The air nozzle of a tip cleaner sits on an upright 5 mm post in front of a sheet-metal box. Your part holds that post to the box and lets the fitter set its height and direction.

Datum: the box's front face, midway between two M3 clearance holes 14 mm apart on a level line. The sheet is 1.5 mm thick and takes nuts behind.

- Post: vertical, 26 mm ahead of the face, centred between the holes. It must slide and turn, then lock from the front with an M3 screw.
- The post's head starts 12.5 mm above the datum and must be able to come down 5 mm.

A snagged hose may pull down on the post with 20 N. Flux fumes and warm air. 400 a year.

The post stands 26 mm out from thin sheet, so I use a solid block with two long screws running through its whole depth to nuts behind the sheet. They clamp block and wall together, and no thread depends on the 1.5 mm sheet.

The block is 22 × 33 × 9 mm, milled from 6061 and anodised. Its top lies 4.5 mm above the datum, so the post's head can come down 8 mm. The post's bore is 5.1 mm, an easy sliding fit, with 2.75 mm of metal between it and each screw hole.

The locking screw enters from the front through about 4.5 mm of block, where a key reaches it freely.

A 20 N pull at 26 mm gives 520 N mm. Over the 4.5 mm from the screws to the block's lower edge, that is about 58 N in each M3 screw, which is little.

The model, in CadQuery:

```python
"""Nozzle holder. Drawn in the machine's coordinates: the brief's datum lies at (-276, -107, 194.5), the front looks to -Y and Z is up."""

import cadquery as cq

CLEAR = {3: 3.4, 4: 4.5, 5: 5.5, 6: 6.6, 8: 9}

DECK_TOP = 135
ROD_D = 5
CLEANER = (-305, -250, -107, 32, DECK_TOP, 216)
NOZZLE_X = -276
NOZZLE_Y = -133
HOLDER = (11, -140, 190, 199)
HOLDER_SCREWS = [(u, 0) for u in (-7, 7)]
HOLDER_SET_SCREW = [(0, 0)]

wide, front, low, top = HOLDER
front_plane = cq.Workplane("XZ", origin=(NOZZLE_X, front, (low + top) / 2))

result = (
    cq.Workplane("XY", origin=(NOZZLE_X, front, low))
    .box(2 * wide, CLEANER[2] - front, top - low, centered=(True, False, False))
    .copyWorkplane(cq.Workplane("XY", origin=(NOZZLE_X, NOZZLE_Y, top)))
    .pushPoints([(0, 0)])
    .hole(ROD_D + 0.1, top - low)
    .copyWorkplane(front_plane)
    .pushPoints(HOLDER_SCREWS)
    .hole(CLEAR[3], CLEANER[2] - front)
    .copyWorkplane(front_plane)
    .pushPoints(HOLDER_SET_SCREW)
    .hole(3, NOZZLE_Y - front)
)
```
